The binocular head of a microscope lifts off and can be turned. Its foot also carries the prism that tilts the beam toward the user, and a lens.

Datum: z = 0 is the tube's top face, on the optical axis.
- Socket in the tube: 44.1 mm across, 8.5 mm deep, and drawn out 1.6 mm toward one of its screws, so that the head can be pushed under the other two, which stay set. Three M3 screws point inward at z = -3.7; they must pull the head down onto the face and keep it from lifting.
- Head shell: its floor rests at z = 3.5, is 5 mm thick and has a 44.1 mm bore. Four M3 threads at a radius of 27 mm, at 45 degrees to the axes, open downward.
- Prism: 24 mm wide, underside level at z = 12.5, from y = -16 to +43. That underside reflects inside the glass, so nothing may touch it in the beam. A 22 mm beam splitter cube is cemented to the prism's front end, and has no other support.
- Lens: 20 mm across, 3 mm thick at the edge, seated at z = 0 from below.
- Beam 18 mm wide. No stray light.
- 2,000 a year.

Dovetail, lens seat and spigot must be coaxial, so I turn the flange from 6061 aluminium, mill only the prism's seat, and anodise it black.

Below the face is a ring dovetail 8 mm long. It is 44 mm across at the bottom and narrows upward at 20 degrees. Screws pressing on that slope draw the flange down, and can't let it rise.

The flange itself is 67 mm across and 3.5 mm thick. Four countersunk holes keep the screw heads out of the mating face. Above it a 44 mm spigot centres the shell and rises to the prism.

A 24.1 mm channel takes the prism between cheeks 3 mm high, which keep it square. It lies on two ledges, each 2 mm wide. Between them the floor is 0.5 mm lower, so there is air under the reflecting face; glass bedded on metal or cement would lose the light there. The prism overhangs the spigot in front, and carries the beam splitter there. Together they weigh about 85 g, centred some 7 mm in front of the ledges, so the prism's cement has to hold them.

The lens sits in a 20.1 mm bore against a shoulder that leaves 18.5 mm clear. The shoulder is above it, so cement at its rim has to hold it up.

CAD program (CadQuery, mm):

```python
"""Head flange."""

from math import radians, tan
import cadquery as cq

DOVETAIL_D = 44
DOVETAIL_H = 8
DOVETAIL_CONE = 7
CONE = 20
FLANGE_D = 67
FLANGE_H = 3.5
PRISM_Z = 9
PRISM_W = 24
PRISM_SEAT_D, PRISM_CHEEK, PRISM_LEDGE, PRISM_RELIEF = 44, 3, 2, 0.5


def slope(angle):
    return tan(radians(angle))


def section(*points):
    """Half section of a round piece, from (diameter, z) corners."""
    return cq.Workplane("XZ").polyline([(d / 2, z) for d, z in points]).close()


# The prism lies on two ledges between cheeks, with air under its reflecting face
seat = FLANGE_H + PRISM_Z
top = seat + PRISM_CHEEK
flange = section(
    (20.1, -DOVETAIL_H),
    (DOVETAIL_D, -DOVETAIL_H),
    (DOVETAIL_D, -DOVETAIL_CONE),
    (DOVETAIL_D - 2 * DOVETAIL_CONE * slope(CONE), 0),
    (FLANGE_D - 3, 0),
    (FLANGE_D, 1),
    (FLANGE_D, FLANGE_H),
    (PRISM_SEAT_D, FLANGE_H),
    (PRISM_SEAT_D, top),
    (18.5, top),
    (18.5, 0),
    (20.1, 0),
).revolve(360, (0, 0, 0), (0, 1, 0))

for wide, z in ((PRISM_W + 0.1, seat), (PRISM_W - 2 * PRISM_LEDGE, seat - PRISM_RELIEF)):
    flange = flange.cut(
        cq.Workplane("XY", origin=(0, 0, z)).box(wide, FLANGE_D, top - z, centered=(True, True, False))
    )

# M3 screws, countersunk from below
flange = (
    flange.copyWorkplane(cq.Workplane("XY").workplane(invert=True))
    .polarArray(27, 45, 360, 4)
    .cskHole(round(1.12 * 3, 1), 2.24 * 3, 90)
)

result = flange
```
